The left side of a tilting camera head needs a pivot that lets twelve wires through. They form a harness 2.2 mm across. Its plug, 16.8 wide, is already on; it passes the arm's slotted hole but no tube inside that.

Measured in mm along the tilt axis from the head's middle: the head's ABS wall lies from 26.7 to 28.5, with an 11.3 bore and, out to radius 13.3, a sector in which a 3.3 wide stop can swing 90°. The arm's skin lies from 29.4 to 30.8. Its hole is 13.2, countersunk at 45° from 29.9 outward, with a slot 3.5 wide out to radius 13.4. Fit it from the arm's side.

Half the head's 1.2 N rests here. A 10 N pull spreads the arms by 5 mm; the head must not drop off. At the stop, expect 25 mN m. The harness twists through 90°. We build 60,000 a year.

Since the plug can't pass, the part has to go round the harness: a tube with a slit 2 mm wide along its whole length. The 2.2 mm bundle gives enough to slip in sideways.

I mould it in acetal, which runs on ABS and springs a little when pressed. It is drawn along its axis, so no parting line crosses the journal.

The journal is 11 mm in the 11.3 mm bore, and the hole for the wires is 8 mm, which leaves a 1.5 mm wall. Both its ends are chamfered for the twisting harness.

The tube ends at 21.5, 7 mm inside the head. If the arms spread by 5 mm, its end is at 26.5 and still spans the whole wall.

A key out to radius 13 stops the tilt in the head's sector. In the arm, key and seat are 0.08 mm tight, and a countersunk rim stops the part flush.

CAD program (build123d, mm):

```python
"""Pivot bush. The hollow pivot in the left arm, slit so that it slips sideways over the harness

z runs outward along the tilt axis from the head's middle; x runs out along the key, which points down and 30 degrees forward.
"""

import math
from build123d import *

WALL = 1.8  # base cup and head shells
DRAFT = 0.6  # bosses, ribs and bores
FIT = 0.2  # across a moulded piece that is located in another
PRESS = 0.08  # a light press: across a pivot's seat and key
U_FLOOR_Z, U_HALF, U_CROWN_R, U_CORNER_R, U_DRAFT = 43.2, 29, 54, 17, 0.55
LINER_T = 1.4  # the arm's skin
PIVOT_Z = 103
PIVOT_D = 11
PIVOT_SEAT_D = 13.2
PIVOT_BORE_D = 8
BUSH_SLIT, BUSH_SLIT_TURN = 2, 240  # the harness is laid in through it; it faces the rear, away from the load
BUSH_REACH, BUSH_MOUTH = 7, 0.5  # into the head, further than a knock spreads the arms; the chamfer at each end of its bore
SIDE_PLAY = 0.25  # between the head and each pivot's shoulder
PIVOT_SINK = 0.8  # countersunk rim, flush with the outside of the arm's skin
STOP_KEY_R, STOP_KEY_W = 13, 3.3  # the harness's plug passes the keyed hole in the arm's skin
WAIST = (28.5, 48, -58.8, 52, 18.7, 15.6)  # the head's outline where its shells meet: half width, top, bottom, crown radius, upper and lower corner radius


def tan(degrees):
    return math.tan(math.radians(degrees))


def polar(r, degrees):
    return r * math.cos(math.radians(degrees)), r * math.sin(math.radians(degrees))


def peg(d, root, tip, at=(0, 0), draft=DRAFT):
    """A boss or a core pin along z: d across at its tip, and wider by the draft toward its root."""
    plane, high = Plane((*at, root), z_dir=(0, 0, tip - root)), abs(tip - root)
    return Solid.make_cone(d / 2 + high * tan(draft), d / 2, high, plane) if draft else Solid.make_cylinder(d / 2, high, plane)


def rib(wide, long, root, tip, at=(0, 0), turn=0, draft=DRAFT):
    """A rib along z: wide x long at its tip, and larger by the draft toward its root."""
    more = 2 * abs(tip - root) * tan(draft)
    ends = [Pos(*at, z) * Rot(0, 0, turn) * Wire.make_rect(wide + m, long + m) for z, m in ((root, more), (tip, 0))]
    return Solid.make_loft(ends, ruled=True)


def stop_key(z, play=0, tip=0):
    """The outline of a pivot's key, from its axis out along x"""
    with BuildSketch(Plane.XY.offset(z)) as key:
        SlotOverall(STOP_KEY_R + tip, STOP_KEY_W + play, align=(Align.MIN, Align.CENTER))
    return key.sketch


def u_points(out):
    """Seven points (x across, z for height) up the right half of the bottom of the U between the arms, out from its face: three on the crown, four round the corner."""
    joint = math.degrees(math.asin((U_HALF - U_CORNER_R) / (U_CROWN_R - U_CORNER_R)))
    cx, drop = polar(U_CROWN_R - U_CORNER_R, joint - 90)
    crown = [polar(U_CROWN_R + out, joint * k / 2 - 90) for k in range(3)]
    corner = [polar(U_CORNER_R + out, joint - 90 + (90 - U_DRAFT - joint) * k / 4) for k in range(1, 5)]
    return [(x, U_FLOOR_Z + U_CROWN_R + z) for x, z in crown + [(cx + x, drop + z) for x, z in corner]]


def u_half(z, out=0):
    x, start = u_points(out)[-1]
    return x + (z - start) * tan(U_DRAFT)


PIVOT_OUT_X = u_half(PIVOT_Z - STOP_KEY_R, LINER_T)
PIVOT_IN_X, JOURNAL_END_X = WAIST[0] + SIDE_PLAY, WAIST[0] - WALL - 0.6
BUSH_END_X = WAIST[0] - BUSH_REACH


def pivot_body(journal, nose):
    """The pivot before it is bored and slit: countersunk rim, shoulder, journal, a nose that leads in, the key that stops the tilt, and a seat that is pressed into the arm's skin"""
    seat, r, tight = (PIVOT_SEAT_D + PRESS) / 2, journal / 2, PIVOT_IN_X + 0.6
    key = [stop_key(JOURNAL_END_X), stop_key(PIVOT_IN_X), stop_key(tight, FIT + PRESS), stop_key(PIVOT_OUT_X, FIT + PRESS)]
    with BuildPart() as body:
        with BuildSketch(Plane.XZ):
            Polygon((0, PIVOT_OUT_X), (0, nose[-1][1]), *nose[::-1], (r - 0.03, JOURNAL_END_X), (r, PIVOT_IN_X), (seat - FIT, PIVOT_IN_X), (seat, tight),
                    (seat, PIVOT_OUT_X - PIVOT_SINK), (seat + PIVOT_SINK - 0.3, PIVOT_OUT_X - 0.3), (seat + PIVOT_SINK - 0.3, PIVOT_OUT_X), align=None)
        revolve(axis=Axis.Z)
        loft(key, ruled=True)
    return body.part


end, r = BUSH_END_X, PIVOT_D / 2
with BuildPart() as bush:
    add(pivot_body(PIVOT_D, [(r - 0.08, end + 0.4), (r - 0.4, end)]))
    add(peg(PIVOT_BORE_D, PIVOT_OUT_X, end + BUSH_MOUTH), mode=Mode.SUBTRACT)
    add([peg(PIVOT_BORE_D, mouth, mouth + way * BUSH_MOUTH, draft=45) for mouth, way in ((PIVOT_OUT_X, -1), (end, 1))], mode=Mode.SUBTRACT)
    add(rib(PIVOT_D / 2, BUSH_SLIT, end, PIVOT_OUT_X, polar(PIVOT_D / 2, BUSH_SLIT_TURN), BUSH_SLIT_TURN), mode=Mode.SUBTRACT)

result = bush.part
```
